A sleeve slides 25 mm forward on a fire nozzle to turn fog into a jet. Distances run back from the nozzle's tip, with the sleeve fully back.

- Nozzle body: 48 mm across to 36 mm, then 55.6 mm to 140 mm, where a collar begins.
- It carries guide strips for a 48.4 mm bore at 3.5 to 7.5 mm and for a 56 mm bore at 90 to 94 mm, and O-rings for the 56 mm bore, the last ending at 100 mm. All must stay covered.
- A groove round the body, 51 mm across, from 48.5 to 80.5 mm, is there to keep the sleeve from flying off.
- Actuator eye, 20 mm thick, on an M5 bolt at 77 mm, 59.5 mm off the axis: 500 N, 750 N at stall.
- A rubber ring of 61.4 mm bore, with a 59.4 mm inner bead at 7.5 to 12.8 mm, stretches over the sleeve's front end, back to 38 mm.
- Outdoors, wet. 600 a year.

The pull acts 59.5 mm off the axis: 750 N x 59.5 mm = 45 N m, which the two guide strips, 86.5 mm apart, take as about 520 N each. That asks for a stiff sleeve with the actuator's post in one piece, so I sand cast it in A356, bore it and paint the outside.

The bores are 56 and 48.4 mm, and the sleeve rides on the strips with 0.2 mm of air to the body. It is 131 mm long. Fully forward, its rear chamfer ends 1 mm behind the last O-ring, so every ring and strip stays covered. The rear wall is 6.2 mm thick.

The post is milled to a fork with a 20.4 mm slot and two 5.3 mm cheeks. An M5 hole in the slot's floor takes a set screw that reaches into the body's groove, so the post's metal serves twice.

The nose is turned to 62 mm with a 60 mm groove, so the rubber ring is stretched and its bead locks in.

The part in FreeCAD (millimetres):

```python
"""Pattern sleeve, drawn fully back. z runs forward along the nozzle's axis, with the nozzle's tip at z = 262, and x points to the actuator."""

import math
import FreeCAD as App
import Part
from FreeCAD import Vector

M5_CLEAR = 5.3
ROD_X = 59.5
FRONT_PIN_Z = 185
POST_FOOT, POST_TOP, POST_LENGTH, POST_W, POST_CHEEK, FORK_W, FORK_CUTTER = 20, 68.5, 19.5, 31, 54, 20.4, 15.875
BODY_STEP = 226
BODY_R = 28
NOSE_R = 24
SLIDE_GAP = 0.2  # the sleeve rides on two guide strips, and never touches the body
RETAINER_D = 5
SLEEVE_Z, SLEEVE_END, SLEEVE_R, BAND_R, BAND, RING_SEAT_Z = 134, 265, 34.2, 36, (170, 195), 224
SLEEVE_OUTSIDE = [(SLEEVE_R - 1, SLEEVE_Z), (SLEEVE_R, SLEEVE_Z + 1), (SLEEVE_R, BAND[0] - 0.2), (BAND_R, BAND[0] + 0.2, 0.6), (BAND_R, BAND[1] - 0.2, 0.6),
                  (SLEEVE_R + 0.6, BAND[1] + 0.2), (SLEEVE_R + 0.6, RING_SEAT_Z)]
SLEEVE_NOSE = [(27.5, SLEEVE_END), (27.5, SLEEVE_END - 5), (31, SLEEVE_END - 8.5), (31, RING_SEAT_Z)]
SLEEVE_BORE = [(BODY_R + 0.8, SLEEVE_Z), (BODY_R, SLEEVE_Z + 2), (BODY_R, BODY_STEP + 1.5), (NOSE_R + 0.8, BODY_STEP + 1.5), (NOSE_R + SLIDE_GAP, BODY_STEP + 3),
               (NOSE_R + SLIDE_GAP, SLEEVE_END - 2.8)]
SLEEVE_FLARE = [(27, SLEEVE_END), SLEEVE_BORE[-1]]
BEAD_GROOVE = (30, SLEEVE_END - 16, SLEEVE_END - 10)


def outline(points, origin, x_dir, y_dir):
    """A closed wire through the corners; a third number rounds that corner."""
    corners = [origin + x_dir * p[0] + y_dir * p[1] for p in points]
    starts, ends, arcs = [], [], []
    for i, p in enumerate(points):
        corner = corners[i]
        if len(p) > 2:
            before = (corners[i - 1] - corner).normalize()
            after = (corners[(i + 1) % len(corners)] - corner).normalize()
            half = before.getAngle(after) / 2
            start = corner + before * (p[2] / math.tan(half))
            end = corner + after * (p[2] / math.tan(half))
            middle = corner + (before + after).normalize() * (p[2] / math.sin(half) - p[2])
            arcs.append(Part.Arc(start, middle, end).toShape())
        else:
            start = end = corner
            arcs.append(None)
        starts.append(start)
        ends.append(end)
    edges = []
    for i, arc in enumerate(arcs):
        if arc:
            edges.append(arc)
        edges.append(Part.LineSegment(ends[i], starts[(i + 1) % len(starts)]).toShape())
    return Part.Wire(edges)


def revolved(points):
    """The half section through (radius, height) corners, revolved about z. It starts at -x, so the seams stay clear of the post."""
    wire = outline(points, Vector(0, 0, 0), Vector(-1, 0, 0), Vector(0, 0, 1))
    return Part.Face(wire).revolve(Vector(0, 0, 0), Vector(0, 0, 1), 360)


def band(inner, outer, low, high):
    return [(inner, low), (outer, low), (outer, high), (inner, high)]


def filled(points):
    """The corners closed on the axis."""
    return [(0, points[0][1]), *points, (0, points[-1][1])]


def post_sketch(x, z, inset=0):
    w, h, r = (POST_W + 2.8) / 2 - inset, POST_LENGTH / 2 - inset, 3 - inset
    return outline([(-w, -h, r), (w, -h, r), (w, h, r), (-w, h, r)], Vector(x, 0, z), Vector(0, 1, 0), Vector(0, 0, 1))


def fork_slot(x, y, width, z):
    """A slot with its round end centred at x, y, open towards +x."""
    r, low, far = width / 2, z - POST_LENGTH / 2 - 1, POST_TOP + 5
    a, b = Vector(x, y - r, low), Vector(x, y + r, low)
    c, d = Vector(far, y + r, low), Vector(far, y - r, low)
    wire = Part.Wire([
        Part.Arc(a, Vector(x - r, y, low), b).toShape(),
        Part.LineSegment(b, c).toShape(),
        Part.LineSegment(c, d).toShape(),
        Part.LineSegment(d, a).toShape(),
    ])
    return Part.Face(wire).extrude(Vector(0, 0, POST_LENGTH + 2))


def fork_cuts(z):
    """What is milled from an actuator post: the U for the rod, and both cheeks."""
    cheeks = [fork_slot(POST_CHEEK, side * (POST_W + FORK_CUTTER) / 2, FORK_CUTTER, z) for side in (-1, 1)]
    return [fork_slot(ROD_X, 0, FORK_W, z), *cheeks]


def inside_corners(part):
    """The sharp edges where the post meets the band."""
    return [e for e in part.Edges
            if e.Length < POST_W and e.CenterOfMass.x > 0
            and all(math.hypot(v.X, v.Y) < BAND_R + 0.1 for v in e.Vertexes)]


def sleeve_body():
    """The sleeve's outside, as it leaves the sand."""
    body = revolved(filled(SLEEVE_OUTSIDE))
    draft = (POST_TOP - POST_FOOT) * math.tan(math.radians(1))
    post = Part.makeLoft([post_sketch(POST_FOOT, FRONT_PIN_Z), post_sketch(POST_TOP, FRONT_PIN_Z, draft)], True, True)
    body = body.fuse(post)
    return body.makeFillet(2.5, inside_corners(body))


sleeve = sleeve_body()
sleeve = sleeve.fuse(revolved(filled(SLEEVE_NOSE)))
sleeve = sleeve.cut(revolved(filled([*SLEEVE_BORE, SLEEVE_FLARE[0]])))
sleeve = sleeve.cut(revolved(band(BEAD_GROOVE[0], BAND_R, *BEAD_GROOVE[1:])))
for cutter in fork_cuts(FRONT_PIN_Z):
    sleeve = sleeve.cut(cutter)
sleeve = sleeve.cut(Part.makeCylinder(M5_CLEAR / 2, 2 * POST_W, Vector(ROD_X, -POST_W, FRONT_PIN_Z), Vector(0, 1, 0)))
sleeve = sleeve.cut(Part.makeCylinder(RETAINER_D / 2, ROD_X - BODY_R + 2, Vector(BODY_R - 2, 0, FRONT_PIN_Z), Vector(1, 0, 0)))

result = sleeve
Part.show(result)
```
